- Left side of a shaft conveyor; holds its bearings and its gearmotor.
- Datum: head axle; y toward the tail, z up.
- Head axle: 20 mm, passes through the plate and is lowered in with its sprockets fitted. Bearing bolts M10 at y ±45.
- Tail axle: y 2,438, ends inside the plate. Bolts at ±45 from it; 10 mm of chain adjustment either way.
- Shaft carriers swing 110 mm round each axle.
- Gearmotor: axis at z -184, shaft 20 mm, four M6 on a 104 mm circle at 45 degrees, 3 mm of adjustment up and down. Chain pull to the head axle: 655 N.
- Chain guard: M5 at y 0, z -123 and -63. Button box: M5 at y 591 and 691, z 27.
- Three legs behind, at y 321, 1,241 and 2,161, up to z 15.
- 60 a year.

All the positions lie in one plane, so a single laser-cut plate holds them true to each other. I use 5 mm S235, which can be welded to the legs and gives M5 threads six turns.

The plate runs from y -124 to 2,571, past the swing of the carriers at both ends. It is 120 mm high and overlaps the legs by 85 mm. Only at the head does a lobe, 120 mm wide, reach down to z -265 for the gearmotor. The short chain's pull therefore stays within the plate.

A slot 26 mm wide, open at the top, lets the head axle drop in complete. The tail axle ends inside, so there the plate has only two level slots for the bearing bolts, 10 mm of shift each way. The gearmotor's holes are upright slots with 3 mm each way, and its shaft hole is 28 mm so the shaft can follow.

CAD program (CadQuery, mm):

```python
"""Left side plate. The origin is on the floor, not on the head axle, which lies at y -476.2, z 685; x = 0 is the outer face."""

import math
import cadquery as cq


def ring_of(radius, count, start=0):
    return [(radius * math.cos(a), radius * math.sin(a)) for a in (math.radians(start + 360 * k / count) for k in range(count))]


BOTH = (-1, 1)
CLEAR = {3: 3.4, 4: 4.5, 5: 5.5, 6: 6.6, 8: 9, 10: 11, 12: 13.5, 16: 17.5}  # ISO 273 clearance holes
EDGE_BREAK = 0.3  # brushed or milled onto the cut edges of pieces that are too large for the tumbler
GUIDE = {25: dict(top=40), 15: dict(top=28)}
TUBE = 150
BEAM_Y = -85
FACE = TUBE / 2
STRIP_T = 10
BEAM_BEHIND = FACE + STRIP_T + GUIDE[25]["top"]
CAR_T = 15
RAM_D = 40
RAM_Y = -CAR_T - GUIDE[15]["top"] - RAM_D / 2
GRIPPER_Y = BEAM_Y - BEAM_BEHIND + RAM_Y
SIDE_T = 5
SIDE_Y = (-600, 2095)
SIDE_Z = (615, 735)
LOBE = (60, 420)
CHAIN_PITCH = 12.7
NEST_PITCH = 8 * CHAIN_PITCH
NESTS = 24
AXLE_D = 20
AXLE_Z = 685
HEAD_Y = GRIPPER_Y - 2 * NEST_PITCH  # the third nest lies under the gripper
TAIL_Y = HEAD_Y + NESTS * NEST_PITCH
UNIT_BOLTS = 45
TAKE_UP = 20
GEARMOTOR_Z = AXLE_Z - 14.5 * CHAIN_PITCH
GEARMOTOR_SHIFT = 6
GEARMOTOR_SCREWS = ring_of(52, 4, 45)
GUARD_Z = 577
SPACERS = (-15, 45)
HUB_BOX_AT = (165, 712)


def unit_bolts(y):
    return [(y + j * UNIT_BOLTS, AXLE_Z) for j in BOTH]


GEARMOTOR_HOLES = [(HEAD_Y + u, GEARMOTOR_Z + v) for u, v in GEARMOTOR_SCREWS]
SPACER_HOLES = [(HEAD_Y, GUARD_Z + z) for z in SPACERS]
HUB_BOX_HOLES = [(HUB_BOX_AT[0] + j * 50, HUB_BOX_AT[1]) for j in BOTH]


def make_side_plate(driven_side=False, edge=EDGE_BREAK):
    """The tail's bearings and the gearmotor slide in slots to tension the chains."""
    (y0, y1), (z0, z1), (half, low) = SIDE_Y, SIDE_Z, LOBE
    lobe = [(HEAD_Y - half, z0), (HEAD_Y - half, low), (HEAD_Y + half, low), (HEAD_Y + half, z0)] if driven_side else []
    plate = (
        cq.Workplane("YZ")
        .polyline([(y0, z0), *lobe, (y1, z0), (y1, z1), (y0, z1)])
        .close()
        .extrude(SIDE_T)
    )
    if driven_side:
        lobe_corners = cq.selectors.BoxSelector(
            (-1, HEAD_Y - half - 1, low - 1), (SIDE_T + 1, HEAD_Y + half + 1, z0 + 1)
        )
        plate = (
            plate.edges("|X").edges(lobe_corners).fillet(10)
            # the head axle drops in from above
            .pushPoints([(HEAD_Y, z1)])
            .slot2D(2 * (z1 - AXLE_Z) + AXLE_D + 6, AXLE_D + 6, 90)
            .cutBlind(SIDE_T)
            .pushPoints(GEARMOTOR_HOLES)
            .slot2D(GEARMOTOR_SHIFT + CLEAR[6], CLEAR[6], 90)
            .cutBlind(SIDE_T)
        )
    plate = (
        plate.pushPoints(unit_bolts(TAIL_Y))
        .slot2D(TAKE_UP + CLEAR[10], CLEAR[10])
        .cutBlind(SIDE_T)
        .pushPoints(unit_bolts(HEAD_Y))
        .circle(CLEAR[10] / 2)
        .cutBlind(SIDE_T)
    )
    if driven_side:
        plate = (
            plate.pushPoints([(HEAD_Y, GEARMOTOR_Z)])
            .circle((AXLE_D + GEARMOTOR_SHIFT + 2) / 2)
            .cutBlind(SIDE_T)
            .pushPoints(SPACER_HOLES + HUB_BOX_HOLES)
            .circle(5 / 2)
            .cutBlind(SIDE_T)
        )
    if edge:
        plate = plate.faces("<X or >X").edges().chamfer(edge)
    return plate


result = make_side_plate(driven_side=True)
```
